- Closes the hand opening in the front of a balancing machine's casing. Behind it run a belt and a spindle, so it is a guard and must need a tool to open.
- The opening is 390 wide and 340 high with corners of 15, in a flat wall of 1.5 mm sheet.
- From the opening's middle, M5 nuts sit in the wall at x -210, 0 and 210 on the levels ±185, and at x ±210 on level 0.
- It comes off for greasing and belt checks, a few times a year.
- Workshop dust and hand knocks; no other load.
- Yearly need: 60.

A flat plate is enough here, so it is laser-cut from DC01 sheet and powder coated, with no fold and no tool to pay for.

At 450 x 400 it laps the opening by 30 on every side. That covers the nuts and leaves 15 mm of sheet outside each screw line. The corners have a radius of 15, like the opening.

I take 2 mm, a little more than the wall, because the plate has no folded edge to stiffen it and is handled loose. It weighs 0.45 x 0.40 x 15.7 = 2.8 kg, which one hand holds while the other turns the last screw.

Eight holes of 5.5 give the M5 screws half a millimetre of play for the scatter of nuts and coating. There is no hinge or quick latch, since a guard over a belt should open only with a screwdriver.

The model, in build123d:

```python
"""Service panel."""

from build123d import *

CUT = Mode.SUBTRACT
CLEAR = {3: 3.4, 4: 4.5, 5: 5.5, 6: 6.6, 8: 9, 10: 11, 12: 13.5}  # ISO 273 medium


def grid(us, vs):
    return [(u, v) for u in us for v in vs]


PANEL_W, PANEL_H, PANEL_T, PANEL_R = 450, 400, 2, 15
PANEL_SCREWS = [p for p in grid((-210, 0, 210), (-185, 0, 185)) if p != (0, 0)]


def pierce(points, d):
    """Round holes in a sketch."""
    with Locations(*points):
        Circle(d / 2, mode=CUT)


with BuildPart() as panel:
    with BuildSketch():
        RectangleRounded(PANEL_W, PANEL_H, PANEL_R)
        pierce(PANEL_SCREWS, CLEAR[5])
    extrude(amount=PANEL_T)

result = panel.part
```
